12,000 of these are needed a year: crosswise runners on which a small, cheap walking robot stands, two under each foot. The foot is a 2.5 mm plate whose bar, 53.5 mm long and 16 mm wide, has two slots in line, 33 mm apart at their centres and evenly placed about the runner's middle. The inner slot is 10.2 x 2.7 mm and the outer 9.2 x 2.7 mm; screws of 2.3 x 8 mm come down through them. When the robot stands on one foot, its leg bends and it leans 3.7° inward, toward the lifted side, which the runner should largely cancel. The lifted foot passes over the other, leaving 21 mm for the runner's depth. Children fit them, and must not be able to fit one the wrong way round.

To cancel an inward lean, the runner must be deeper at its inner end. Over 52 mm of length it goes from 11.5 mm deep to 8.5 mm, a slope of atan(3/52) = 3.3°, against the 3.7° of lean.

It is 2.5 mm MDF set on edge, which also stiffens the bar above it. The laser cuts the sloping edge at no extra cost.

The two tabs are 10 and 9 mm long. The longer one won't enter the outer slot, so the deep end can only go inward.

Each tab has a 1.8 mm slit that runs 6 mm into the rail, just past the 5.5 mm that the screw reaches below the foot. At the shallower tab the rail is 9 mm deep, so 3 mm of board stays whole between slit and floor.

The part in CadQuery (millimetres):

```python
"""Sole rail. Its inner end lies toward -x."""

import cadquery as cq

T = 2.5
TAB_PLAY = 0.2
TAB_H = T - TAB_PLAY
LONG_TAB = 10
SLIT_W, SLIT_L = 1.8, 8.5
RAIL_L, RAIL_H, RAIL_PITCH = 52, 10, 33
CAMBER = 3  # a rail is this much deeper at its inner end, so that the robot stands upright on one foot once leg and foot have bent
RAIL_TABS = {-1: LONG_TAB, 1: 9}  # inner and outer: they differ so that a rail fits one way only
CORNER = (True, False, False)


def tab(body, x, length):
    """Adds a tab on the body at x, pointing along +y, with the slit for its screw."""
    tongue = cq.Workplane("XY").box(length, TAB_H, T, centered=CORNER).translate((x, 0, 0))
    slit = cq.Workplane("XY").box(SLIT_W, SLIT_L, T, centered=CORNER).translate((x, T - SLIT_L, 0))
    return body.union(tongue).cut(slit)


half = RAIL_L / 2
rail = (
    cq.Workplane("XY")
    .polyline([(-half, 0), (-half, -RAIL_H - CAMBER / 2), (half, -RAIL_H + CAMBER / 2), (half, 0)])
    .close()
    .extrude(T)
)
for end, length in RAIL_TABS.items():
    rail = tab(rail, end * RAIL_PITCH / 2, length)

result = rail
```
